One hollow shaft links motor, gear, brake and encoder in a robot's elbow. Positions are from the wave generator's rear face, positive to the output.
- Wave generator: bore 19 mm, 0 to +7, four M2.5 screws from the front on a 24 mm circle.
- Front bearing 17 × 26 × 5 mm, from +10.3.
- Lip seal for 30 mm, −25.7 to −18.7.
- Rotor: bore 33 mm, −44.7 to −30.7, bonded, put on from the rear.
- Rear bearing 25 × 37 × 7 mm, −56.2 to −49.2, pushed forward by 180 N; its shoulder must exceed 27 mm.
- Brake disc with a 22.1 mm square hole, −64.2 to −61.7.
- Encoder hub: bore 21 mm, stop at −74.7, 4.5 mm long.
- A 13 mm tube passes right through; its bearing, 18 mm outside, floats at −75.2 to −71.2.
- 1.0 N m at peak, 3,750 rpm; 300 a year.

Everything here has to run true to one axis, so the shaft is turned from C45, with the square milled afterwards. The torque is small; the diameters come from what sits on them.

From the front they rise from a 17 mm journal to 18.96 mm for the wave generator, then 30 mm for the seal. That last step gives the four M2.5 threads a face, and they go 7 mm deep. A 37 mm collar stops the rotor, whose seat is 32.94 mm to leave a glue gap. A 28.5 mm collar stops the rear bearing. Both bearing journals are 0.008 mm oversize for a light press.

At 3,750 rpm the seal's lip sees 5.9 m/s, too fast for soft, turned C45: it would wear a groove and let grease through. Above 4 m/s a lip needs about 55 HRC under it. So the 30 mm diameter is induction-hardened to 55 HRC from −27.7 to −16.7, 2 mm past the seal at each end and 1 mm deep, and then plunge-ground, which leaves no spiral to pump grease past the lip. The M2.5 threads lie well ahead of this band and stay soft. The bearing journals are finished after the hardening, so that its distortion doesn't put them out of true.

Four flats, 22 mm apart, turn the 25 mm tail into the brake's square. Behind them a 20.96 mm end takes the encoder hub.

The bore is 17 mm for most of the length but 14 mm at the front, because the 17 mm journal needs its 1.5 mm wall. The 13 mm tube still clears it by 0.5 mm. The rear end is bored 18 mm, 1 mm deeper than the tube's bearing needs, so that it can float.

The model, in FreeCAD:

```python
"""Elbow motor shaft. z runs toward the output, and the wave generator's rear face is at z = 44.7."""

import math
import FreeCAD as App
import Part
from FreeCAD import Vector

FIT, BOND, LEAD_IN = 0.04, 0.06, 0.4  # play of a spigot, glue gap, chamfer
JOURNAL = 0.008


class MIDDLE:
    front = 59.5
    gear_length = 26.5
    cam = 7
    stack = 10
    coil = 4.5
    rotor = 33
    brake_length = 14


class SHAFT:
    bore = 14
    hollow = 17
    nose = 17 + JOURNAL
    cam = 19
    seal = 30
    tail = 25 + JOURNAL
    collar = 28.5
    square = 22
    end = 21
    cam_circle = 24


class ENCODER:  # one encoder ring on this shaft, one on the tube; seat lies so far behind the brake
    seat = 0.5


NOSE_BEARING = (17, 26, 5)
TUBE_BEARING = (12, 18, 4)


class CASE:
    front = 8
    shield = 11


j = MIDDLE  # stations along the axis, from the output back
j.out_face = j.front - 7
j.gear_back = j.out_face - j.gear_length
j.cam_back = j.out_face - 0.8 - j.cam
j.stack_front = j.gear_back - CASE.front - 1.5 - j.coil
j.coil_back = j.stack_front - j.stack - j.coil
j.shield_back = j.coil_back - 2 - CASE.shield
j.brake_back = j.shield_back - j.brake_length
j.shaft_end = j.brake_back - 5
j.tube_bearing = j.brake_back - 1
PITCH = {2.5: 0.45, 3: 0.5, 4: 0.7, 5: 0.8, 6: 1, 8: 1.25}  # ISO metric coarse


def tan(degrees):
    return math.tan(math.radians(degrees))


def half_section(*corners):
    """The half section of a round piece through corners (radius, z) or (radius, z, chamfer)."""
    points = []
    for k, corner in enumerate(corners):
        here = Vector(corner[0], 0, corner[1])
        if len(corner) == 2:
            points.append(here)
        else:
            for other in (corners[k - 1], corners[(k + 1) % len(corners)]):
                points.append(here + (Vector(other[0], 0, other[1]) - here).normalize() * corner[2])
    return Part.Face(Part.makePolygon(points + [points[0]]))


def circle_of(count, diameter, z, start=0):
    """Places on a bolt circle."""
    angles = [math.radians(start + 360 * k / count) for k in range(count)]
    return [Vector(diameter / 2 * math.cos(a), diameter / 2 * math.sin(a), z) for a in angles]


def drill(shape, places, diameter, depth):
    """Holes that go down each place's z."""
    return shape.cut([Part.makeCylinder(diameter / 2, depth, place - Vector(0, 0, depth)) for place in places])


def tap(shape, places, size, depth):
    """Blind threads, with the core hole three pitches deeper."""
    shape = drill(shape, places, size, depth)
    return drill(shape, places, size - PITCH[size], depth + 3 * PITCH[size])


def cam_screws(z):
    return circle_of(4, SHAFT.cam_circle, z, 45)


def hollow_end(j):
    """Where the wide bore of the motor shaft ends."""
    return j.cam_back - 3


nose, rotor_front, rotor_back = j.out_face + 2.5 + NOSE_BEARING[2], j.stack_front + 2, j.stack_front - j.stack - 2
seat, shoulder, tail = (j.rotor - BOND) / 2, j.rotor / 2 + 2, j.shield_back + CASE.shield
floor, end = j.tube_bearing + TUBE_BEARING[2] + 1, j.brake_back - ENCODER.seat

# The seal runs on the 30 mm diameter: from z = 17 to 28 this is induction-hardened to 55 HRC, 1 mm deep, and plunge-ground.
profile = half_section(
    (SHAFT.bore / 2, nose),
    (SHAFT.nose / 2, nose, LEAD_IN),
    (SHAFT.nose / 2, j.out_face + 2.5),
    (SHAFT.cam / 2 - FIT / 2, j.out_face + 2.5, 0.3),
    (SHAFT.cam / 2 - FIT / 2, j.cam_back),
    (SHAFT.seal / 2, j.cam_back, 0.6),
    (SHAFT.seal / 2, rotor_front + 2),
    (shoulder, rotor_front + 2),
    (shoulder, rotor_front),
    (seat, rotor_front),
    (seat, rotor_back),
    (SHAFT.collar / 2, rotor_back),
    (SHAFT.collar / 2, tail),
    (SHAFT.tail / 2, tail),
    (SHAFT.tail / 2, end, LEAD_IN),
    (SHAFT.end / 2 - FIT / 2, end),
    (SHAFT.end / 2 - FIT / 2, j.shaft_end, 0.3),
    (TUBE_BEARING[1] / 2, j.shaft_end, 0.3),
    (TUBE_BEARING[1] / 2, floor),
    (SHAFT.hollow / 2, floor),
    (SHAFT.hollow / 2, hollow_end(j)),
    (SHAFT.bore / 2, hollow_end(j) + (SHAFT.hollow - SHAFT.bore) / 2 * tan(20)),
)
part = profile.revolve(Vector(0, 0, 0), Vector(0, 0, 1), 360)

# the square that drives the brake disc
z = j.shield_back - 1 - j.brake_length
square = Part.makeBox(SHAFT.square, SHAFT.square, j.brake_length, Vector(-SHAFT.square / 2, -SHAFT.square / 2, z))
part = part.cut(Part.makeCylinder(SHAFT.tail, j.brake_length, Vector(0, 0, z)).cut(square))

part = tap(part, cam_screws(j.cam_back), 2.5, 7)

result = part
Part.show(result)
```
